Inside a drill chuck's sleeve, this piece turns three jaws with the sleeve and draws them outward when the chuck opens. Positions run forward from its rear face.

- Sleeve: 31.5 mm bore up to 5.9 mm, then a 34.9 mm bore, then a 20° half-angle cone of 8.2 mm radius at 35.1 mm.
- Spindle body: a flat face 0.1 mm behind; its 18 mm boss enters 1.7 mm.
- Driver: a 20.5 mm head travels inside from 1.7 to 27.7 mm, its front 3.5 mm tapered at 20°.
- Jaws: 4 mm webs at 120°, backs parallel to the cone. Ribs along the backs are 5.2 mm wide and 1.2 mm deep. Shut, the jaws run from 24.2 to 44.2 mm; they retreat 18 mm.
- Drill shanks up to 13 mm pass through.
- A 3 x 6 mm dowel, radial at 3.7 mm, midway between two jaws, ties it to the sleeve and reaches 17.3 mm radius; 15 Nm.
- Greased; 20,000 a year.

Everything slides on this piece, but its walls are cut by three slots. I turn it from 16MnCr5 and case-harden it thinly, so the walls keep a tough core. The outside and the slots are then ground.

Each slot is 4.1 mm wide, 0.1 mm over the web, and is cut with a 40 mm saw. The saw stops short of the rear, and its curved end leaves a closed ring about 3 mm deep at the outside and nearly 6 mm at the chamber. That ring holds the three segments together.

Beside each slot, tracks slope at 20° under the jaw's ribs with 0.15 mm of play. When the driver pulls the jaws back, the tracks lift them outward, so no springs are needed.

A 20.7 mm chamber clears the driver's head, and the front bore of 13.4 mm passes the shank. The dowel bottoms in a blind hole, with a 2 mm vent to let the air out.

The part in build123d (millimetres):

```python
"""Jaw guide."""

from math import cos, radians, sin, tan
from build123d import *

OPEN_L, SHUT_L = 80.2, 89.3  # spindle face to nose, and to the jaw tips
CONE = 20  # half-angle of the jaw seat
SLOPE = tan(radians(CONE))
FIT = 0.04  # play of the ground lands
END_PLAY, GUIDE_PLAY = 0.1, 0.15  # behind the guide and ahead of it; together they are the sleeve's float
GAP = 0.2
EDGE, CORNER = 0.3, 0.5  # broken edges, and inside corners of hardened pieces
DRILL_POINT = 118
RACE_BORE = 31.5
FLANGE_D = RACE_BORE - FIT
FLANGE_END = 45
KEY_D, KEY_L, KEY_ANGLE, KEY_END_R = 3, 6, 120, 17.3  # drive pin
THIRDS = (0, 120, 240)
JAW_ANGLES = [60 + a for a in THIRDS]
TIP_R = 4.9
WEB_W = 4
RIB_W = 5.2
RIB_T = 1.2
WEB_PLAY, JAW_PLAY = 0.1, 0.15  # beside the web, and at heel and ribs
HEAD_D = 20.5
SHANK_BORE = 13.4
MOUTH_R = TIP_R + (SHUT_L - OPEN_L) * SLOPE
GUIDE_Z, GUIDE_SETBACK = FLANGE_END + END_PLAY, 0.4
GUIDE_L = OPEN_L - GUIDE_SETBACK - GUIDE_Z
GUIDE_END_R = MOUTH_R + (GUIDE_SETBACK - GUIDE_PLAY) * SLOPE
GUIDE_CONE_Z = GUIDE_L - (FLANGE_D / 2 - GUIDE_END_R) / SLOPE
CHAMBER_D, CHAMBER_CONE_Z, CHAMBER_L = HEAD_D + GAP, 24.5, 28.2
CHAMBER_END_D = CHAMBER_D - 2 * (CHAMBER_L - CHAMBER_CONE_Z) * SLOPE
SLOT_W, RAMP_W = WEB_W + WEB_PLAY, RIB_W + 2 * JAW_PLAY
SAW_D, SAW_R, SAW_Z = 40, 21.6, 22.2  # the saw's centre at the end of a slot
KEY_Z, KEY_VENT_D = 3.7, 2  # the drive pin bottoms in its hole, and the sleeve shuts it in
KEY_DEPTH = FLANGE_D / 2 - KEY_END_R + KEY_L


def polar(r, angle):
    return r * cos(radians(angle)), r * sin(radians(angle))


def half_section(*corners):
    """A face to revolve about z, from corners (diameter, z) or (diameter, z, fillet radius)."""
    with BuildSketch(Plane.XZ) as section:
        Polygon(*[(c[0] / 2, c[1]) for c in corners], align=None)
        for d, z, r in (c for c in corners if len(c) == 3):
            fillet(section.vertices().sort_by_distance((d / 2, z, 0))[0], r)
    return section.sketch


def radial(angle, r, z):
    """A plane on the side of a round piece; its normal points outward."""
    return Plane((*polar(r, angle), z), x_dir=(0, 0, 1), z_dir=(*polar(1, angle), 0))


def back_plane(z, depth=0):
    """Square to a jaw's back, whose tip is at z: x points out of the back, and the origin lies depth under it."""
    return Plane((TIP_R, 0, z), x_dir=(cos(radians(CONE)), 0, sin(radians(CONE))),
                 z_dir=(-sin(radians(CONE)), 0, cos(radians(CONE)))).moved(Pos(-depth / cos(radians(CONE)), 0))


def drill_point(d, angle=DRILL_POINT):
    return d / 2 / tan(radians(angle / 2))


def blind_hole(d, depth):
    with BuildPart() as hole:
        revolve(half_section((0, 1), (d, 1), (d, -depth), (0, -depth - drill_point(d))), Axis.Z)
    return hole.part


with BuildPart() as guide:
    revolve(half_section(
        (CHAMBER_D, CORNER), (CHAMBER_D + 2 * CORNER, 0), (FLANGE_D - 2 * EDGE, 0), (FLANGE_D, EDGE),
        (FLANGE_D, GUIDE_CONE_Z), (2 * GUIDE_END_R, GUIDE_L),
        (SHANK_BORE, GUIDE_L), (SHANK_BORE, CHAMBER_L), (CHAMBER_END_D, CHAMBER_L, CORNER), (CHAMBER_D, CHAMBER_CONE_Z)), Axis.Z)
    with BuildPart(mode=Mode.PRIVATE) as slot:
        with BuildSketch(Plane.XZ):  # slot for a jaw's web
            SlotCenterPoint((SAW_R, GUIDE_L), (SAW_R, SAW_Z), SAW_D)
        extrude(amount=SLOT_W / 2, both=True)
        with Locations(back_plane(SHUT_L - GUIDE_Z, RIB_T + JAW_PLAY)):  # ramps under its ribs
            Box(SAW_D, RAMP_W, 2 * SAW_D, align=(Align.MIN, Align.CENTER, Align.MAX))
    with PolarLocations(0, len(JAW_ANGLES)):
        add(slot.part, mode=Mode.SUBTRACT)
    with Locations(radial(KEY_ANGLE - JAW_ANGLES[0], FLANGE_D / 2, KEY_Z)):  # for the drive pin
        add(blind_hole(KEY_D, KEY_DEPTH), mode=Mode.SUBTRACT)
        Hole(KEY_VENT_D / 2, KEY_L)

result = guide.part
```
